- Front half of a toy robot's hips. It joins torso and skirt and carries a pad of five keys. Datum: the robot's upright axis and the floor.
- Skirt: a round seat of 44.7 mm radius at 78 mm height. Two 2.6 mm screws come up through it, 21.5 mm to each side and 34.3 mm in front.
- Torso: a neck of 27 mm radius above a flange of 30 mm radius, 116.35 to 118.85 mm high, with a notch 8.3 mm wide in front and behind. A belt covers the neck from 122.2 mm. A raised shield, its face 35.6 mm in front, tapers from 10 mm to each side at 127.5 mm to a point at 119 mm, so its tip lies on the hips.
- Back half: meets at the axis; its screws come forward at 25 mm to each side, 107 mm high, with heads 15 mm in front.
- Keys, centred at 97.5 mm: one 9.4 mm across, and four sectors between 7.7 and 12.7 mm radius. Their carrier lies 33.8 mm in front of the axis and the switch board 27.7 mm, both fixed 19.2 mm to each side.
- Loads: 90 N lift and 7.5 N m twist at the torso. 100,000 a year.

Twist sets the hardest detail. Two ribs, 2.6 mm thick, fill the torso's notch with 0.15 mm of play on each side. At 28.7 mm radius, 7.5 N m makes 260 N, shared with the notch behind. The flange is round and thins toward its edge, so the 130 N here bears on about 2.2 x 2.3 mm, which is 26 MPa and safe for ABS.

The shell is an ABS moulding of 1.5 mm that opens forward. Its top rim is 3 mm thick with a bore of 27.2 mm radius, and closes over the flange to hold the torso against the lift. Two blocks at the foot take the skirt's screws, in holes that a slide forms from below.

On each side of the pad stands a stepped post. The key carrier rests on the step and the switch board on the tip, so one screw fixes both at the right distance. The centre key has about 0.3 mm of play round it and runs in a short tube, about 4.2 mm long, which holds its tilt to about 8 degrees. The sector keys have about 0.45 mm. A lip along the seam laps into the back half.

The part in build123d (millimetres):

```python
"""Hips front."""

import math
from functools import cache
from build123d import *

WALL = 1.5
LAP, LIP, REBATE = 1, 0.8, 0.7  # lapped seams: the lip's height, and how far under the skin lip and rebate begin
PLAY = 0.2
DRAFT = 0.7  # on posts, ribs and hidden walls
CORNER, ROOT = 0.75, 0.5  # inside radii: between walls, and at the roots of posts and ribs
SCREW = dict(pilot=2.1, clear=2.9, post=5.5, grip=10, well=5.8)  # 2.6 mm tapping screws, in the shells
SMALL = dict(pilot=1.6, clear=2.3, post=4.2, grip=6, well=4.4)  # 2 mm tapping screws, in boards and clamps
DECK = 78
LINE_WIDE, LINE_DEEP = 0.7, 0.45
WAIST = 122
HIP_UPPER = [(41.6, 90), (39.3, 106), (37.7, 114, 12), (33.7, WAIST - 0.5, 1.5), (20, WAIST + 0.6)]
HIP_LOWER = [(44.4, DECK - 5), (44.3, 89), (42.6, 99.2, 0.8), (36, 101.8)]
HIP_PANEL = [(43, 96), (40.9, 111.5, 2), (33, 117.5)]
HIP_PANEL_EDGE = [(27.5, 95), (20.8, 119)]
HIP_LINE = [(10, 97.5), (19.6, 97.5), (22.8, 91.2), (50, 91.2)]
PAD_Z, PAD_R, PAD_Y, PAD_TILT = 97.5, 15.6, -43.8, 7
PAD_KEYS = dict(centre=4.6, inner=7.7, outer=12.7, spoke=2.2)
KEY_PLAY = 0.45
KEY_GUIDE, KEY_WEB, KEY_BOARD_Y, KEY_SCREW_X = -39.6, -33.8, -27.7, 19.2
HIP_SCREWS, HIP_JOINT = [(25, 107), (-25, 107)], -16.5
DECK_SCREW = (21.5, 34.3)
WAIST_NECK = 27
WAIST_RIM, WAIST_KEY = 3, 4  # the thickness of the hips' rim round it, and the half width over the keys in front and behind
FLANGE_TOP = WAIST - WAIST_RIM - 0.15
FLANGE_FOOT = FLANGE_TOP - 2.5
SHIELD, SHIELD_Y = [(0, 119), (10, 127.5), (10, 146)], -35.6
FAR = 400
PLANES = {"x": Plane.YZ, "y": Plane.XZ, "z": Plane.XY}


def sin(degrees):
    return math.sin(math.radians(degrees))


def cos(degrees):
    return math.cos(math.radians(degrees))


def tan(degrees):
    return math.tan(math.radians(degrees))


def level(axis, at):
    """The sketch plane across that axis: it is drawn in (y, z), (x, z) or (x, y)."""
    return PLANES[axis].offset(-at if axis == "y" else at)


def both(half):
    """An outline from its right half, which is listed upward."""
    return [*half, *((-p[0], *p[1:]) for p in reversed(half) if p[0])]


def box_points(u0, u1, v0, v1, radius=0):
    return [(u0, v0, radius), (u1, v0, radius), (u1, v1, radius), (u0, v1, radius)]


def outline(points, inset=0.0):
    """A closed wire, moved in by inset. A point is (u, v), (u, v, corner radius), or (u, v, "arc") in the middle of an arc."""
    spots = [Vector(p[0], p[1]) for p in points]
    turn = math.copysign(1, sum(a.cross(b).Z for a, b in zip(spots, spots[1:] + spots[:1])))
    corners = []
    for k, (p, spot) in enumerate(zip(points, spots)):
        a, b = (spot - spots[k - 1]).normalized(), (spots[(k + 1) % len(spots)] - spot).normalized()
        spot += Vector(-a.Y - b.Y, a.X + b.X) * (turn * inset / (1 + a.dot(b)))
        kind, bend = p[2] if len(p) > 2 else 0, a.get_angle(b)
        if kind and kind != "arc":
            radius = max(kind - inset * turn * math.copysign(1, a.cross(b).Z), 0.2)
            reach = radius * tan(bend / 2)
            corners.append([spot - a * reach, spot + (b - a).normalized() * (radius / cos(bend / 2) - radius), spot + b * reach])
        else:
            corners.append([spot, None] if kind else [spot])
    edges = []
    for k, corner in enumerate(corners):
        after = corners[(k + 1) % len(corners)]
        if len(corner) == 3:
            edges.append(Edge.make_three_point_arc(*corner))
        if len(corner) == 2:
            edges.append(Edge.make_three_point_arc(corners[k - 1][-1], corner[0], after[0]))
        elif len(after) != 2 and (after[0] - corner[-1]).length > 1e-6:
            edges.append(Edge.make_line(corner[-1], after[0]))
    return Wire(edges)


def prism(axis, points, start, end, draft=0.0, inset=0.0, true_at=None):
    """An outline drawn along an axis. It narrows by draft from start to end, and has its own size at true_at, or else at start."""
    if not draft:
        return Solid.extrude(level(axis, start) * Face(outline(points, inset)), level(axis, end).origin - level(axis, start).origin)
    slope, true_at = math.copysign(1, end - start) * tan(draft), start if true_at is None else true_at
    return Solid.make_loft([level(axis, h) * outline(points, inset + slope * (h - true_at)) for h in (start, end)], ruled=True)


def turned(axis, points, at=(0, 0), inset=0.0):
    """A profile of (radius, place along the axis), turned about that axis. An open profile is closed to the axis."""
    if inset:
        points = [p if len(p) < 3 or p[2] == "arc" or p[2] > inset + 0.2 else p[:2] for p in points]
        section = Face(outline(both(points), inset)) & Face(outline(box_points(0, FAR, -FAR, FAR)))
    else:
        section = Face(outline([(0, points[0][1]), *points, (0, points[-1][1])] if points[0][0] and points[-1][0] else points))
    return about(axis, section, at)


def about(axis, section, at=(0, 0)):
    plane = Plane(PLANES[axis].from_local_coords(at), z_dir={"x": (1, 0, 0), "y": (0, 1, 0), "z": (0, 0, 1)}[axis])
    return Solid.revolve(plane * Rot(0, 0, 101) * Rot(90, 0, 0) * section.face(), 360, Axis(plane.origin, plane.z_dir))


def hoop(axis, points, at=(0, 0)):
    """A closed profile turned about an axis."""
    return about(axis, Face(outline(points)), at)


def rod(axis, at, d, start, end, draft=0.0):
    """A round bar of diameter d at start, which narrows by draft toward end."""
    return turned(axis, [(d / 2, start), (d / 2 - tan(draft) * abs(end - start), end)], at)


def slab(axis, start, end):
    return prism(axis, box_points(-FAR, FAR, -FAR, FAR), start, end)


def flipped(solid, axis="x"):
    return solid.mirror(PLANES[axis])


def pair(solid, axis="x"):
    return [solid, flipped(solid, axis)]


def stroke(points, wide):
    """The outline of a line of that width."""
    spots, left, right = [Vector(*p) for p in points], [], []
    for k, spot in enumerate(spots):
        a = (spot - spots[k - 1] if k else spots[1] - spot).normalized()
        b = (spots[k + 1] - spot).normalized() if k + 1 < len(spots) else a
        aside = Vector(-a.Y - b.Y, a.X + b.X) * (wide / 2 / (1 + a.dot(b)))
        left.append(tuple(spot + aside)[:2])
        right.append(tuple(spot - aside)[:2])
    return left + right[::-1]


def half_shell(form, axis, side, lipped, lap=None):
    """The half of the hollow form(inset) on that side of its parting, with a lip or a rebate along the seam, as far as lap reaches."""
    seam = slab(axis, side * 0.3, -side * LAP) if lipped else slab(axis, -side, side * (LAP + PLAY))
    with BuildPart() as shell:
        add(form(0))
        add(slab(axis, 0, -side * FAR), mode=Mode.SUBTRACT)
        add(form(LIP if lipped else REBATE) & (seam & lap if lap else seam), mode=Mode.ADD if lipped else Mode.SUBTRACT)
        add(form(WALL), mode=Mode.SUBTRACT)
    return shell.part


def inside(form, solids):
    """Posts, tubes and ribs, cut off where they reach into the wall."""
    return [piece for solid in solids for piece in (solid & form).solids()]


def sharp_corners(shape, pick, way=1):
    """Those of the picked edges that are sharp inside corners, or with way -1 sharp outside ones."""
    normals, found = {}, []
    for face in shape.faces():
        for edge in (e for e in face.edges() if e.length > 0.01 and pick(e)):
            normal = face.normal_at(edge.position_at(0.5))
            other = normals.setdefault(edge, normal)
            if normal.get_angle(other) > 20 and way * normal.cross(edge.tangent_at(0.5)).dot(other) > 0:
                found.append(edge)
    return found


def new_roots(builder, pick=lambda edge: True):
    """The sharp inside corners that the last feature made."""
    new = builder.edges(Select.LAST)
    return sharp_corners(builder.part, lambda edge: edge in new and pick(edge))


def post(axis, at, tip, root, size=SCREW):
    return rod(axis, at, size["post"], tip, root, -DRAFT)


def pilot(axis, at, tip, way, size=SCREW, deep=None):
    """The hole in which a tapping screw forms its thread, with a lead-in; it has its size 3 deep."""
    r, deep = size["pilot"] / 2, deep or size["grip"]
    return turned(axis, [(r + 0.5, tip - way * 0.2), (r + 2.7 * tan(DRAFT), tip + way * 0.3), (r - (deep - 3) * tan(DRAFT), tip + way * deep)], at)


def pad_cone(inset):
    """The cone on which the key pad's face lies."""
    return turned("z", [(-PAD_Y - inset - tan(PAD_TILT) * h, PAD_Z + h) for h in (-25, 25)])


@cache
def hips_form(inset, side):
    with BuildPart() as form:
        add(turned("z", HIP_LOWER, inset=inset))
        if inset == WALL:  # the room is rounded under the step
            fillet(sharp_corners(form.part, lambda edge: PAD_Z < edge.position_at(0).Z < HIP_LOWER[2][1], -1), CORNER)
        add(turned("z", HIP_UPPER, inset=inset))
        if side < 0:
            add(turned("z", HIP_PANEL, inset=inset) & prism("y", both(HIP_PANEL_EDGE), -15, -50, 8, inset, true_at=-33))
            add(rod("y", (0, PAD_Z), 2 * (PAD_R + 0.7 - inset), -30, -50, 4) & pad_cone(inset))
        add(slab("z", 0, DECK - 2 * bool(inset)), mode=Mode.SUBTRACT)
    return form.part


def key_outlines(keys, z):
    """The four sector keys round a centre key: top, left, bottom, right."""
    def edge(r):
        return 45 - math.degrees(math.asin(keys["spoke"] / r))

    inner, outer = keys["inner"], keys["outer"]
    shape = [(outer, -edge(outer)), (outer, 0, "arc"), (outer, edge(outer)), (inner, edge(inner)), (inner, 0, "arc"), (inner, -edge(inner))]
    return [[(r * cos(turn + t), z + r * sin(turn + t), *more) for r, t, *more in shape] for turn in (90, 180, 270, 0)]


def key_shapes(keys, z, start, end, inset=0.0, draft=0.0):
    return [prism("y", points, start, end, draft, inset) for points in key_outlines(keys, z)]


def hips_line(side):
    points = HIP_LINE if side < 0 else [(0, HIP_LINE[-1][1]), HIP_LINE[-1]]
    skin = turned("z", HIP_LOWER, inset=-1) - turned("z", HIP_LOWER, inset=LINE_DEEP)
    if side > 0:
        return skin & slab("z", points[0][1] - LINE_WIDE / 2, points[0][1] + LINE_WIDE / 2)
    return pair((skin & prism("y", stroke([(PAD_R + 0.5, PAD_Z), *points[1:]], LINE_WIDE), 3, -50)).solid())


def deck_lugs(side):
    """Two blocks against the wall, into which the screws from under the deck go."""
    x, y = DECK_SCREW
    return [prism("y", box_points(s * x - 2.7, s * x + 2.7, DECK, DECK + 9.5), side * 46, side * (y - 2.7), DRAFT) for s in (1, -1)]


def hips_half(side):
    def form(inset):
        return hips_form(inset, side)

    under = WAIST - WAIST_RIM
    rim = hoop("z", [(WAIST_NECK, under), (38, under - 0.8), (38, WAIST), (WAIST_NECK, WAIST)]) & slab("y", 0 if side < 0 else LAP + PLAY, side * FAR)
    keys = pair(prism("y", box_points(WAIST_KEY - 2.6, WAIST_KEY, FLANGE_FOOT, under + 1), side * (WAIST_NECK + 2 * PLAY), side * 40, -1))  # keep the torso from turning
    with BuildPart() as hips:
        add(half_shell(form, "y", side, side < 0, slab("z", DECK + 0.5 - side, FAR)))
        add(inside(form(LIP if side < 0 else REBATE), [rim]))
        fillet(new_roots(hips, lambda edge: abs(edge.position_at(0.5).Y) > 2), CORNER)
        add(inside(form(LIP if side < 0 else REBATE), [*deck_lugs(side), *keys]))
        add([pilot("z", (s * DECK_SCREW[0], side * DECK_SCREW[1]), DECK, 1, deep=8) for s in (1, -1)], mode=Mode.SUBTRACT)
        add(rod("z", (0, 0), 2 * (WAIST_NECK + PLAY), WAIST - 5, WAIST + 5), mode=Mode.SUBTRACT)
        add(hips_line(side), mode=Mode.SUBTRACT)
    return hips.part


def shield_half(z):
    """The half width of the shield's point, which runs on from the torso over the hips."""
    (_, z0), (x, z1) = SHIELD[:2]
    return x * (z - z0) / (z1 - z0)


key_screws = [(s * KEY_SCREW_X, PAD_Z) for s in (1, -1)]
tip = prism("y", both([SHIELD[0], (shield_half(WAIST - 0.3), WAIST - 0.3)]), -30, SHIELD_Y, 1.5, true_at=SHIELD_Y)
with BuildPart() as hips:
    add(hips_half(-1))
    add(inside(hips_form(LIP, -1), [post("y", at, HIP_JOINT, -45) for at in HIP_SCREWS]))
    add(inside(hips_form(LIP, -1), [rod("y", at, 5.7, KEY_WEB, -45, -1) + post("y", at, KEY_BOARD_Y, KEY_WEB - 1, SMALL) for at in key_screws]))
    add(inside(hips_form(LIP, -1), [rod("y", (0, PAD_Z), 2 * PAD_KEYS["centre"] + 3.4, KEY_GUIDE, -45, -1)]))  # guides the centre key
    fillet(new_roots(hips), ROOT)
    add(tip - hips_form(LIP, -1))
    add([pilot("y", at, HIP_JOINT, -1) for at in HIP_SCREWS], mode=Mode.SUBTRACT)
    add([pilot("y", at, KEY_BOARD_Y, -1, SMALL, 7) for at in key_screws], mode=Mode.SUBTRACT)
    add([rod("y", (0, PAD_Z), 2 * (PAD_KEYS["centre"] + KEY_PLAY), -36, -50, 1), *key_shapes(PAD_KEYS, PAD_Z, -36, -50, -KEY_PLAY - 0.1, 1)], mode=Mode.SUBTRACT)

result = hips.part
```
